This lid closes a window robot's suction duct and carries its inner units. Datum: robot's middle, glass at z=0. The duct's floor is at z=20 and its rim, which takes a 1.5 mm foam gasket, at z=27; its mouth has 38 mm radius lobes at y=±75 and a 65 mm waist. Chassis bosses end at z=28, at (-24,41), (24,-41), (47,68), (-8,123), (-45,88), (-47,-68), (14.5,-120.5) and (36,-107); two plain ones without screw holes, at (47,±29), end there too. Two gear cases sit at z=30, with 20 mm spigots at y=±75; one has feet at (-24.7,66), (-24.5,99) and (15,53), the other is turned half round. Their 27.7 mm motors, axes at z=45, need support at (36.6,48) and (-36.6,-48). The fan's 30.6 mm inlet spigot is at (7,0), its fixings at (31,29.5), (-15,33.5) and (10,-42), z=44.5. The board's fixings are at x=-24 and 47, y=±29, z=53; a 22 x 55 mm battery lies at (42.5,-72), and a 2.5 mm hose at (-2,43). Suction is 3,000 Pa; 50,000 a year.

Suction on about 15,000 mm² of duct pulls the lid down with 45 N, while the gearmotors, fan, board and battery are fixed to it. One ABS moulding does both jobs.

It is a 2 mm plate that overlaps the duct's mouth by 5.3 mm, to press a gasket there, with ears to the eight chassis bosses that lie outside it; the two plain ones bear the board's outer posts. Four 3 mm props round the fan's inlet and the bosses under the gear cases' feet stand on the duct's floor, so the plate cannot sag. Those bosses are blind, because an open screw hole would leak.

Each spigot hole has a 24 mm seat, 1.15 mm deep, for an O-ring of 1.5 mm cord, and the plate is 1 mm thicker beneath it. Tall posts lift the fan's fixings and the board; they are cored from below to keep their walls even, with a floor left under each screw. A 6 mm high tray locates the battery, low saddles hold the motors, and a small spigot takes the hose.

The model, in CadQuery:

```python
"""Plenum lid."""

import math
import cadquery as cq

WALL = 2
DRAFT = 1
PIN_DRAFT = 0.55
BOSS_D = 6.2
PILOT_D = 2.3
PILOT_DEPTH = 8.2
CLEAR_D = 3.3
EAR_D = 8
CORE_D = 3.6
PAD_Y = 75
FLOOR_Z = 25
PLENUM_R, PLENUM_WAIST, PLENUM_Z = 40, 34.5, 18
GASKET_GAP = 1
DECK_OUT = 3.3
O_RING_SEAT = (24, 1.15)
PROPS, PROP_D, PROP_R = 4, 3, 19.5
DECK_POSTS = [(-24, 41), (24, -41)]
DECK_EARS = [(47, 68), (-8, 123), (-45, 88), (-47, -68), (14.5, -120.5), (36, -107)]
FLOOR_TOP = FLOOR_Z + WALL
DECK_Z = FLOOR_TOP + GASKET_GAP
DECK_TOP = DECK_Z + WALL
WORM_M, WORM_STARTS, WORM_ANGLE, WORM_TEETH = 0.8, 2, 11.5, 27  # normal module, and the lead angle that is also the wheel's helix
FAST_M = 0.8
SLOW_M = 1
PINION_TEETH = 13
FAST_TEETH = 41
SLOW_TEETH = 37
FAST_ANGLE = 5
SPIGOT_D = 20
CASE_FEET = [(-24.7, -9), (-24.5, 24), (15, -22)]
MOTOR_D = 27.7
MOTOR_Z = 45
SADDLE_Y = -27
WORM_PITCH = math.pi * WORM_M / math.cos(math.radians(WORM_ANGLE))
WORM_D = WORM_STARTS * WORM_M / math.sin(math.radians(WORM_ANGLE))
WORM_WHEEL_D = WORM_TEETH * WORM_PITCH / math.pi
CLUSTER_AT, FAST_CENTRES = (0, SLOW_M * (PINION_TEETH + SLOW_TEETH) / 2), FAST_M * (PINION_TEETH + FAST_TEETH) / 2
WORM_WHEEL_AT = (FAST_CENTRES * math.cos(math.radians(FAST_ANGLE)), CLUSTER_AT[1] + FAST_CENTRES * math.sin(math.radians(FAST_ANGLE)))
MOTOR_X = WORM_WHEEL_AT[0] + (WORM_WHEEL_D + WORM_D) / 2
FAN_AT = (7, 0)
VOLUTE_TOP = 44.5
FAN_GASKET_R = (15.7, 22)
FAN_POSTS = [(31, 29.5), (-15, 33.5), (10, -42)]
BOARD_Z = 53
BOARD_POSTS = [(x, y) for x in (-24, 47) for y in (-29, 29)]
BATTERY_AT = (42.5, -72)
BATTERY = (22, 55, 26)
TRAY_H = 6
BARB_AT = (-2, 43)
PORT_D = 3.2
PORT_GRIP = 5


def slot(a, b, width):
    dx, dy = b[0] - a[0], b[1] - a[1]
    return (
        cq.Workplane(origin=((a[0] + b[0]) / 2, (a[1] + b[1]) / 2, DECK_Z))
        .slot2D(math.hypot(dx, dy) + width, width, math.degrees(math.atan2(dy, dx)))
        .extrude(WALL)
    )


def hollow_radius(r, waist, centre):
    return (waist**2 + centre**2 - r**2) / (2 * (r - waist))


def waisted(r, waist, centre):
    """Two lobes joined by hollow arcs."""
    hollow = hollow_radius(r, waist, centre)
    x, y = r * (waist + hollow) / (r + hollow), centre * hollow / (r + hollow)
    return (
        cq.Workplane(origin=(0, 0, DECK_Z))
        .moveTo(x, -y)
        .threePointArc((waist, 0), (x, y))
        .threePointArc((0, centre + r), (-x, y))
        .threePointArc((-waist, 0), (-x, -y))
        .threePointArc((0, -centre - r), (x, -y))
        .close()
    )


def lean(height, draft=DRAFT):
    return abs(height) * math.tan(math.radians(draft))


def boss(points, d, z0, z1, draft=DRAFT):
    """Round bosses or cores, d across at z0 and narrowing toward z1."""
    height = abs(z1 - z0)
    cone = cq.Solid.makeCone(d / 2, d / 2 - lean(height, draft), height, dir=cq.Vector(0, 0, z1 - z0))
    return cq.Workplane(origin=(0, 0, z0)).pushPoints(points).eachpoint(lambda loc: cone.moved(loc), True)


def bore(points, d, z0, z1):
    return cq.Workplane(origin=(0, 0, z0)).pushPoints(points).circle(d / 2).extrude(z1 - z0)


def pilot(points, z0, z1, d=PILOT_D):
    """The cored holes for tapping screws, d across at half their depth."""
    return boss(points, d + lean(z1 - z0, PIN_DRAFT), z0, z1, PIN_DRAFT)


def lead_in(points, d, z, way, size=0.4):
    """The chamfer at the mouth of a bore that runs from z along way."""
    return boss(points, d + 2 * size, z, z + way * size, 45)


def both_ends(points):
    """Points of gearmotor A, and the same of gearmotor B, in the robot's frame."""
    return [(s * x, s * (PAD_Y + y)) for s in (1, -1) for x, y in points]


def battery_plan(grow, r, z):
    plan = cq.Sketch().rect(BATTERY[0] + 2 * grow, BATTERY[1] + 2 * grow).vertices().fillet(r)
    return cq.Workplane(origin=(BATTERY_AT[0], BATTERY_AT[1], z)).placeSketch(plan)


def polar(r, degrees):
    return r * math.cos(math.radians(degrees)), r * math.sin(math.radians(degrees))


feet = both_ends(CASE_FEET)
posts = [(FAN_POSTS, VOLUTE_TOP), (BOARD_POSTS, BOARD_Z)]
pilot_z, inlet = DECK_TOP - PILOT_DEPTH, 2 * FAN_GASKET_R[0] - 0.4

lid = waisted(PLENUM_R + DECK_OUT, PLENUM_WAIST + DECK_OUT, PAD_Y).extrude(WALL)
lid = lid.union(battery_plan(1.8, 3, DECK_Z).extrude(WALL))
for x, y in DECK_EARS:
    lid = lid.union(slot((0, math.copysign(PAD_Y, y)), (x, y), EAR_D + 0.6))
for x, y in BOARD_POSTS[2:]:
    lid = lid.union(slot((0, y), (x, y), EAR_D + 1))

# battery tray
lid = lid.union(battery_plan(1.8, 3, DECK_TOP).extrude(TRAY_H, taper=DRAFT))
lid = lid.cut(battery_plan(0.4, 1.6, DECK_TOP + TRAY_H).extrude(-TRAY_H, taper=DRAFT))

# motor saddles
for x, y in both_ends([(MOTOR_X - 1, SADDLE_Y)]):
    lid = lid.union(cq.Workplane(origin=(x, y, DECK_TOP)).rect(9, 1.6).extrude(3))
    lid = lid.cut(
        cq.Workplane("XZ", origin=(math.copysign(MOTOR_X, x), y, MOTOR_Z)).circle(MOTOR_D / 2).extrude(2, both=True)
    )

# props round the fan's inlet and blind bosses for the gearmotors stand on the plenum's floor, against the suction
props = [polar(PROP_R, 360 * (k + 0.5) / PROPS) for k in range(PROPS)]
props = [(FAN_AT[0] + x, FAN_AT[1] + y) for x, y in props]
lid = lid.union(boss(props, PROP_D, DECK_Z, PLENUM_Z + WALL))
lid = lid.union(boss(feet, BOSS_D, DECK_Z, PLENUM_Z + WALL))
lid = lid.cut(pilot(feet, DECK_TOP, pilot_z))

# posts for fan and board, cored from below
for points, z in posts:
    lid = lid.union(boss(points, BOSS_D + 0.5, DECK_TOP, z))
    lid = lid.cut(pilot(points, z, z - PILOT_DEPTH - 0.4))
    lid = lid.cut(boss(points, CORE_D, DECK_Z, z - PILOT_DEPTH - WALL))

# pressure tap, fan inlet, gear case registers and screw holes
lid = lid.union(boss([BARB_AT], PORT_D + 0.1, DECK_TOP, DECK_TOP + PORT_GRIP + 1, PIN_DRAFT))
lid = lid.cut(bore([BARB_AT], 1.1, DECK_Z, DECK_TOP + PORT_GRIP + 1))
lid = lid.cut(bore([FAN_AT], inlet, DECK_Z, DECK_TOP)).cut(lead_in([FAN_AT], inlet, DECK_TOP, -1))
registers = both_ends([(0, 0)])
lid = lid.union(bore(registers, O_RING_SEAT[0] + WALL, DECK_Z, DECK_Z - 1))
lid = lid.cut(bore(registers, SPIGOT_D + 0.2, DECK_Z - 1, DECK_TOP))
lid = lid.cut(bore(registers, O_RING_SEAT[0], DECK_TOP - O_RING_SEAT[1], DECK_TOP))
lid = lid.cut(bore(DECK_POSTS + DECK_EARS, CLEAR_D, DECK_Z, DECK_TOP))

result = lid
```
